This flange joins a high-vacuum gate valve to its pipe, on the side away from the gate's seat. The 38 mm passage must stay completely clear.

Outer face: a standard CF40 (DN35CF) joint. The copper gasket lies in a 48.3 mm recess, between knife edges on 41.9 mm whose tips are 0.65 mm under the face. Six 1/4-28 bolts on a 58.7 mm circle screw into your flange. Helium must reach the gasket's rim from outside for leak tests.

Inner side: the valve's flat case, 25 mm thick, with a 2.5 mm wall and a 41 mm hole on the port's axis. A carriage rolls over the inside of that wall, so nothing may stand above it. The valve may measure 60 mm from port face to port face, which leaves 17.5 mm for you outside the case.

The pipes carry the valve, up to 3 kg. Expect 1e-9 mbar inside and bakes at 150 °C. Our lathes have no face-grooving tool. Quantity: 400 a year.

A copper gasket seals only if the knife edge is hard enough to bite, true to the axis and at the right depth. I turn the flange from 304, which also welds to the case, and bore it 38.1 mm.

The knife's flank falls outward at 20° from its tip and meets the recess wall in a 0.75 mm radius. That corner is a face groove, which our lathes can't cut. So the sealing flank is turned and the relief outside it is milled in circles.

The flange is 69.6 mm across and 13 mm thick, which gives the 1/4-28 bolts two diameters of thread. Two grooves, 1.5 mm wide and 1.2 mm deep, cross the face from recess to rim between bolt holes, and let helium in.

At the back, a 40.9 mm spigot centres the flange in the case's hole. It is 2 mm long in a 2.5 mm wall, so the weld made from inside lies 0.5 mm below the surface, out of the carriage's way.

The part in build123d (millimetres):

```python
"""Port flange."""

from math import radians, tan
from build123d import *

SIDE = 0.1
CASE_WALL = 2.5
BORE = 38.1
SPIGOT_D = 41
WELD_SINK = 0.5
CF_D, CF_T, CF_EDGE = 69.6, 13, 0.5
CF_WALL, CF_FLOOR = 48.3, 1.2                             # gasket recess
CF_TIP, CF_TIP_DEEP, CF_FLANK, CF_INNER = 41.9, 0.65, 20, 0.1      # knife edge
CF_ROOT_R = 0.75                                          # between flank and wall
CF_CIRCLE = 58.7
CF_BOLT = 6.35
CF_SLOT_W, CF_SLOT_DEEP = 1.5, 1.2
CF_HOLES = list(PolarLocations(CF_CIRCLE / 2, 6, 30))
CUT = Mode.SUBTRACT


def disc(d, z0, z1, mode=Mode.ADD):
    """A round boss, or a bore, from z0 to z1."""
    with Locations((0, 0, (z0 + z1) / 2)):
        Cylinder(d / 2, abs(z1 - z0), mode=mode)


def rims(piece, *circles):
    """The round edges of these (diameter, z)."""
    return [e for e in piece.edges().filter_by(GeomType.CIRCLE) for d, z in circles
            if abs(2 * e.radius - d) < 0.01 and abs(e.arc_center.Z - z) < 0.01]


def plan(corners):
    """A face from corners (x, y, radius)."""
    with BuildSketch() as s:
        Polygon(*[(x, y) for x, y, _ in corners], align=None)
        for x, y, r in corners:
            if r:
                fillet(s.vertices().sort_by_distance((x, y, 0))[0], r)
    return s.sketch


KNIFE = [(0, 0, 0), (0, -CF_FLOOR, 0), (CF_TIP / 2 - CF_INNER, -CF_FLOOR, 0), (CF_TIP / 2, -CF_TIP_DEEP, 0),
         (CF_WALL / 2, -CF_TIP_DEEP - (CF_WALL - CF_TIP) / 2 * tan(radians(CF_FLANK)), CF_ROOT_R), (CF_WALL / 2, 0, 0)]
spigot = SPIGOT_D

with BuildPart() as p:
    disc(CF_D, -CF_T, 0)
    disc(spigot - SIDE, WELD_SINK - CF_T - CASE_WALL, -CF_T)
    Hole(BORE / 2)
    chamfer(rims(p, (CF_D, 0), (CF_D, -CF_T)), CF_EDGE)
    with BuildSketch(Plane.XZ):
        add(plan(KNIFE))
    revolve(mode=CUT)
    with Locations(CF_HOLES):
        Hole(CF_BOLT / 2)
    with BuildSketch():                                  # leak-test grooves
        with PolarLocations((CF_D + CF_WALL) / 4, 2):
            SlotCenterToCenter((CF_D - CF_WALL) / 2, CF_SLOT_W)
    extrude(amount=-CF_SLOT_DEEP, mode=CUT)

result = p.part
```
